Two of these legs, one of them turned over, form one of the crossing pairs under a folding ironing board; that makes 300,000 a year.

Take the crossing pin as origin, with x down the leg. The leg's upper part runs 66 mm off the board's middle. An 8 mm pin passes through at x = 0, and a 12 mm tie tube, to be welded in, at x = −475. The deck's underside lies 27 mm above the tie's axis at every angle up to 45° and may sag 3 mm.

The foot's sole is centred at x = 752, 153 mm further outboard than the upper part. A soft cap and washer fill the last 7.5 mm. A wire brace joins the pair at about x = 507.

Worst load, with the leg at 32.5° to the floor: 200 N up at the foot, less the help of floor friction at 0.3.

Bending at the crossing pin decides the section. The foot's load acts 630 mm away and friction works back over 401 mm: 200 × 630 − 60 × 401 = 102 Nm. A 25 × 0.8 mm tube, less its pin hole, has 350 mm³, which gives 291 MPa. S235 would yield, so the tube is S355. On a floor with no grip it would just reach its yield, a limit I accept.

The tube stays straight past the pin and bends outward by 27° at x = 452. The bend's radius is 150 mm, six diameters, so a mandrel bender makes it without flattening. It begins 416 mm from the pin, far from any hole.

The holes are 8.5 mm for the pin and 12.3 mm for the tie, which leaves play for coat and weld. The head runs 13 mm past the tie. Its corner swings 18 mm round the axis and passes 9 mm under the deck, three times the sag. Powder coating follows welding.

CAD program (CadQuery, mm):

```python
"""Outer leg."""

import cadquery as cq
from math import asin, cos, degrees, radians, sin, sqrt, tan


def sind(angle):
    return sin(radians(angle))


def cosd(angle):
    return cos(radians(angle))


HEIGHT = 880
CLOTH, PAD_T = 0.5, 3
DECK_T = 0.5
DECK_Z = HEIGHT - CLOTH - PAD_T - DECK_T  # the deck's underside
AXLE_DROP = 27
AXLE_Z = DECK_Z - AXLE_DROP
TUBE_D, LEG_BEND_R, PIVOT_Z = 25, 150, 524
TUBE_WALL, LEG_HEAD = 0.8, 13  # the head is the tube past its top hole
FOOT_WALL, FOOT_R = 2, 6
FOOT_FLOOR = 6
WASHER_T = 1.5
PIN_HOLE = 8.5
WELD_PLAY = 0.3
SLEEVE_D = 12


class Pair:
    """A pair of legs: pivot to knee, splay angle, knee to the foot's sole, diameter of the top tie."""

    def __init__(self, knee, splay, shin, tie):
        self.knee, self.splay, self.shin = knee, splay, shin
        self.top_hole = tie + WELD_PLAY
        lower = knee + (shin - FOOT_R) * cosd(splay)
        self.angle = 45
        for _ in range(3):  # the slope at which the foot's rounded edge meets the floor
            foot = FOOT_R + (TUBE_D / 2 + FOOT_WALL - FOOT_R) * sqrt(1 - (sind(self.angle) * cosd(splay)) ** 2)
            self.angle = degrees(asin((PIVOT_Z - foot) / lower))
        self.upper = (AXLE_Z - PIVOT_Z) / sind(self.angle)


OUTER = Pair(knee=452, splay=27, shin=337, tie=SLEEVE_D)


def leg_path(pair):
    shin = pair.shin - FOOT_FLOOR - WASHER_T
    bend = LEG_BEND_R * tan(radians(pair.splay / 2))  # knee to the ends of the bend
    return (
        cq.Workplane("XY")
        .moveTo(-pair.upper - LEG_HEAD, 0)
        .lineTo(pair.knee - bend, 0)
        .tangentArcPoint((pair.knee + bend * cosd(pair.splay), bend * sind(pair.splay)), relative=False)
        .lineTo(pair.knee + shin * cosd(pair.splay), shin * sind(pair.splay))
    )


pair = OUTER

tube = (
    cq.Workplane("YZ", origin=(-pair.upper - LEG_HEAD, 0, 0))
    .circle(TUBE_D / 2)
    .circle(TUBE_D / 2 - TUBE_WALL)
    .sweep(leg_path(pair))
)

holes = (
    cq.Workplane("XZ")
    .circle(PIN_HOLE / 2)
    .moveTo(-pair.upper, 0)
    .circle(pair.top_hole / 2)
    .extrude(TUBE_D, both=True)
)

result = tube.cut(holes)
```
